Three stepper motors hang under a coater's base plate, each on the stem of a shaft housing. One design of mount should serve all three.

Heights are from the motor's face, angles from the home sensor.

- Motor: NEMA 17, 42.3 mm square, 0.28 kg, 0.42 N m at most, M3 holes on a 31 mm square, 22 mm pilot.
- Stem: 21.95 mm across, from 36 to 49 mm, where a nut begins. It has pockets at 0° and 180°, 19 mm across flats and 6 mm high, centred at 44.2 mm.
- Coupling: 16 mm across, from 13 to 36 mm. An M4 screw at 18 mm stands out to a radius of 10 mm as a flag. Another, at 30 mm and 180°, needs a key.
- The sensor, M8 x 1, faces the flag at 0°.
- The flag must meet fixed stops centred at -165° and 45° on one drive, -45° and 90° on the second, -45° and 115° on the third.
- From 10 mm up, a neighbour stands 18 mm from the axis.
- The motor must come off from below.
- 90 a year.

The mount must line the motor up with the stem and leave the coupling within reach. It is a tube with a flange, turned from 6061. One 22.05 mm bore runs right through and takes the motor's pilot at one end and the stem at the other, so both are on one axis.

The tube is 32 mm outside, which leaves 2 mm to the neighbour. Only the flange, 5 mm thick and so below it, has the motor's full 42.3 mm square.

The tube slides 13 mm onto the stem. One M5 set screw enters a pocket there, which keeps the motor from turning and from dropping. With it and the coupling's upper screw loosened, the motor slides off.

At 18 mm up there is an M8 x 1 thread for the sensor. A 5 mm hole opposite, at 30 mm, lets the key in.

The stops are 3 mm pins pressed into 2.98 mm holes in the flag's path. All five angles are drilled in every mount and two pins are fitted, so one part serves the three drives.

The model, in build123d:

```python
"""Motor mount. Slides onto a shaft housing's stem with its NEMA 17 motor, and comes off without opening a seal"""

import math
from build123d import *

def sin(degrees):
    return math.sin(math.radians(degrees))


def cos(degrees):
    return math.cos(math.radians(degrees))


def polar(radius, angle, centre=(0, 0)):
    return (centre[0] + radius * cos(angle), centre[1] + radius * sin(angle))


def corners(width, height, centre=(0, 0)):
    return [(centre[0] + i * width / 2, centre[1] + j * height / 2) for i, j in ((-1, -1), (1, -1), (1, 1), (-1, 1))]


CLEAR = {2.5: 2.9, 3: 3.4, 4: 4.5, 5: 5.5, 6: 6.6, 8: 9, 10: 11}
CASE_TOP = 290
PLATE_RIM = 12
PLATE_T = 20
PLATE_TOP = CASE_TOP + PLATE_RIM
PLATE_UNDER = PLATE_TOP - PLATE_T
HOUSING_THREAD = 24
HOUSING_STEM = 38
HOUSING_NUT = (HOUSING_THREAD, 27, 5)
HOUSING_FLATS = (19, 6, 8.2)
MOUNT_FLANGE = 5
STOP_PIN = (3, 8)
STOP_PINS = [(-165, 45), (-45, 90), (-45, 115)]  # of each of the three drives, from its home sensor
MOUNT_D = 32
MOUNT_L = 49
STEPPER = 42.3
STEPPER_PITCH = 31
STEPPER_PILOT = 22
COUPLING_L = 23
COUPLING_SCREWS = (5, 17)
STEPPER_Z, STEM_Z = PLATE_UNDER - HOUSING_NUT[2] - MOUNT_L, PLATE_TOP - HOUSING_STEM
COUPLING_Z = STEM_Z - COUPLING_L
FLAG_UP, KEY_UP = (COUPLING_Z - STEPPER_Z + z for z in COUPLING_SCREWS)  # in the motor mount
STOP_HOLE, STOP_HOLES = STOP_PIN[0] - 0.02, sorted({angle for pins in STOP_PINS for angle in pins})
UP = (0, 0, 1)
RIGHT = (1, 0, 0)
LEFT = (-1, 0, 0)
STANDING = (Align.CENTER, Align.CENTER, Align.MIN)


def outline(points, plane=Plane.XY):
    """A polygon on a plane; a third number rounds that corner."""
    plain = [p[:2] for p in points]
    clockwise = sum(a[0] * b[1] - a[1] * b[0] for a, b in zip(plain, plain[1:] + plain[:1])) < 0
    with BuildSketch(plane) as sketch:
        Polygon(*(plain[::-1] if clockwise else plain), align=None)
        for u, v, radius in (p for p in points if len(p) == 3 and p[2]):
            fillet(sketch.vertices().sort_by_distance((u, v, 0))[0], radius)
    return sketch.sketch


def rounded(points, radius):
    return [(*p, radius) for p in points]


def turned(*profile, mode=Mode.ADD):
    """Revolves a profile of (diameter, z) about z."""
    revolve(outline([(d / 2, *rest) for d, *rest in profile], Plane.XZ), Axis.Z, mode=mode)


def rod(d, length, at=(0, 0, 0), along=UP, mode=Mode.ADD):
    with Locations(Plane(at, z_dir=along)):
        Cylinder(d / 2, length, align=STANDING, mode=mode)


def drill(d, depth, at=(0, 0, 0), along=UP):
    rod(d, depth, at, along, Mode.SUBTRACT)


def holes(d, points, z0, z1):
    with Locations(*[(x, y, z0) for x, y in points]):
        Cylinder(d / 2, z1 - z0, align=STANDING, mode=Mode.SUBTRACT)


def block(width, depth, z0, z1, at=(0, 0), radius=0, mode=Mode.ADD):
    extrude(outline(rounded(corners(width, depth, at), radius), Plane.XY.offset(z0)), z1 - z0, mode=mode)


with BuildPart() as mount:
    turned((STEPPER_PILOT + 0.05, MOUNT_L), (STEPPER_PILOT + 0.05, 0), (54, 0), (54, MOUNT_FLANGE), (MOUNT_D, MOUNT_FLANGE), (MOUNT_D, MOUNT_L))
    block(STEPPER, STEPPER, 0, MOUNT_L, mode=Mode.INTERSECT)
    holes(CLEAR[3], corners(STEPPER_PITCH, STEPPER_PITCH), 0, MOUNT_FLANGE)
    drill(8, MOUNT_D, (0, 0, FLAG_UP), RIGHT)  # M8 x 1 for the home sensor
    drill(5, MOUNT_D, (0, 0, KEY_UP), LEFT)  # for the hexagon key
    drill(5, MOUNT_D, (0, 0, STEM_Z + HOUSING_FLATS[2] - STEPPER_Z), RIGHT)
    for angle in STOP_HOLES:  # two pins in the flag's way end the drive's swing
        drill(STOP_HOLE, MOUNT_D, (0, 0, FLAG_UP), (*polar(1, angle), 0))

result = mount.part
```
